- Holds a pull-out fan module in its bay; one finger lifts it to release.
- Datum: top of the module's floor, at the outer face of its front; depths run inward.
- Floor: 0.8 mm thick, riding 0.2 mm above a 1.2 mm shelf. It has a slot 20 mm wide at depths 8 to 16 mm, and a hole for a 2.5 mm rivet at depth 32.5 mm.
- Shelf window: 21 mm wide, depths 8.9 to 16.4 mm.
- Front window: 20 mm wide, 4.2 to 11 mm above the floor.
- The fan starts at depth 38.2 mm.
- Must snap in by itself when the module is pushed home.
- Release under 30 N; holds against a 50 N pull.
- Exhaust air up to 60 °C; flame-retardant material.
- 45,000 a year.

One moulding can be spring, barb and finger tab at once. PC-ABS V0 is flame-retardant and keeps its stiffness at 60 °C.

A 3.2 mm pad is riveted to the floor. From it runs an arm 19 mm wide, 1.4 mm thick and about 19 mm long, then a stiff tab that steps up through the front window and ends 16 mm outside. The barb reaches 2.2 mm below the floor's top, which puts 1.2 mm of it in the shelf. Its inner side is a ramp, so it rides over the shelf on the way in; its outer side is square.

A finger on the tab pushes about 36 mm from the arm's root. Lifting the barb 1.2 mm then takes some 3 N and 15 MPa. The window's upper edge stops the tab after 3.9 mm, where the root sees about 24 MPa, so a rough finger can't snap it. A 50 N pull pushes the barb toward the root and deeper into the window, and bends the arm to about 22 MPa.

The part in CadQuery (millimetres):

```python
"""Fan latch. Stands on the floor of the box, z = 0."""

import cadquery as cq

LATCH_W = 19
LATCH_T = 1.4
LATCH_ROOT = -28
LATCH_RIVET = -32.5
LATCH_PAD = 3.2
BARB = -9.5
LATCH_UNDER = [(-37, 0), (LATCH_ROOT, 0), (LATCH_ROOT + 1, 0.4), (BARB - 5.5, 0.4), (BARB - 1, -2.2), (BARB, -2.2), (BARB, 0.4),
               (-6, 0.4), (-2.5, 4.6), (8, 4.6), (11, 3), (16, 3)]

latch = (
    cq.Workplane("YZ")
    .polyline(LATCH_UNDER + [(16, 7.1), (-3.5, 7.1), (-7.8, 0.4 + LATCH_T), (LATCH_ROOT + 1, 0.4 + LATCH_T),
                             (LATCH_ROOT, LATCH_PAD), (-37, LATCH_PAD)])
    .close()
    .extrude(LATCH_W / 2, both=True)
)
latch = latch.intersect(
    cq.Workplane("XY", origin=(0, -10.5, -2.2)).rect(LATCH_W, 53).extrude(10, taper=1)
)
latch = latch.cut(
    cq.Workplane("XY", origin=(0, 9, 7.1)).rarray(2, 1, 8, 1).rect(1, 12).extrude(-0.3)       # grip ribs
)
latch = latch.cut(
    cq.Workplane("XY", origin=(0, LATCH_RIVET, 0)).circle(1.3).extrude(LATCH_PAD)
)

result = latch
```
